Camera changes on a sewer crawler depend on this piece: turned by 20 degrees, it locks or frees three 4 mm balls.

- Datum: the camera's mouth, z = 0, z inward
- It turns on a fixed sleeve, 28 mm across up to z = 11.8 and 25.6 mm from there to z = 19.9. A collar ends at z = 6.6.
- It runs inside a 31.9 mm bore that ends at z = 20
- Balls: at z = 8.9, 120 degrees apart, one of them opposite the drive pin's middle position. Locked, their centres are held at a radius of 12 mm. Free, they must leave a 21 mm bore clear.
- Drive: a 4 mm pin, parallel to a radius, circles 2.5 mm round a point at z = 14. It makes half a turn, from one side to the other by way of z = 16.5, and spans radii of 13.1 to 16.1 mm. Seen from the mouth with the pin on top, it locks on the right and frees on the left.
- About 30 N from each ball
- Greased; 200 a year

The balls press on small spots, so the ring is 420 stainless, hardened, with its bores ground. It is turned, bored and parted in one chucking. Hardening warps it a little, so both bores are then ground in one chucking from the front, which keeps them true to each other.

It is 31.6 mm outside and runs from z = 6.8 to 19.9. The bores are 0.1 mm over the sleeve: 28.1 mm over the balls and 25.7 mm behind. The thicker rear wall, 2.95 mm, gives the drive pin something to push on.

Locked, the plain bore keeps the balls in. Three scallops of 5 mm radius let them out to 14.65 mm. A ball's inner side then stands at 10.65 mm, clear of the 21 mm bore. Behind each scallop 1.15 mm of wall is left.

The pin moves 2.5 mm to either side at a radius of about 14.4 mm, which is 10 degrees each way. On its way it also travels along z, so its slot is 4.6 mm wide but 7.1 mm long.

The model, in CadQuery:

```python
"""Lock ring. A cam ring that turns on the socket's sleeve. The spindle's pin runs in the slot on +y; turned back, its scallops let the balls out."""

import math
import cadquery as cq

LEAD = 0.4
COLLAR_END = 6.6
SLEEVE_STEP = 11.8
SLEEVE_SMALL = 25.6
SOCKET_L = 20
SLEEVE_D = 28
RING_D = 31.6
BALL_D = 4
SOCKET_THROAT = 21
BALL_ANGLES = (30, 150, 270)
LOCK_X = 14
LOCK_THROW = 2.5
LOCK_PIN_D = 4
RING_PLAY = 0.1
RING_SWING, RING_SLOT_W, SCALLOP_R, SCALLOP_END = 20, 4.6, 5, 11.3


def polar(r, degrees):
    return r * math.cos(math.radians(degrees)), r * math.sin(math.radians(degrees))


def half_section(*steps):
    """The outline to revolve about z, from (diameter, z)."""
    return cq.Workplane("XZ").polyline([(d / 2, z) for d, z in steps]).close()


RING_FRONT, RING_STEP, RING_REAR, RING_BORE = COLLAR_END + 0.2, SLEEVE_STEP + 0.1, SOCKET_L - 0.1, SLEEVE_D + RING_PLAY
RING_SLOT = cq.Sketch().rect(RING_SLOT_W, LOCK_THROW + RING_SLOT_W).vertices().fillet(LOCK_PIN_D / 2 + 0.1)
SCALLOPS = [polar(SOCKET_THROAT / 2 + BALL_D + 0.15 - SCALLOP_R, angle + RING_SWING / 2) for angle in BALL_ANGLES]

small = SLEEVE_SMALL + RING_PLAY
ring = half_section(
    (RING_BORE, RING_FRONT),
    (RING_D, RING_FRONT),
    (RING_D, RING_REAR - LEAD),
    (RING_D - 2 * LEAD, RING_REAR),
    (small, RING_REAR),
    (small, RING_STEP),
    (RING_BORE, RING_STEP),
).revolve(360, (0, 0, 0), (0, 1, 0))

scallops = (
    cq.Workplane("XY", origin=(0, 0, RING_FRONT))
    .pushPoints(SCALLOPS)
    .circle(SCALLOP_R)
    .extrude(SCALLOP_END - RING_FRONT)
)
slot = (
    cq.Workplane("XZ", origin=(0, 0, LOCK_X + LOCK_THROW / 2))
    .placeSketch(RING_SLOT)
    .extrude(-RING_D)
)

result = ring.cut(scallops).cut(slot)
```
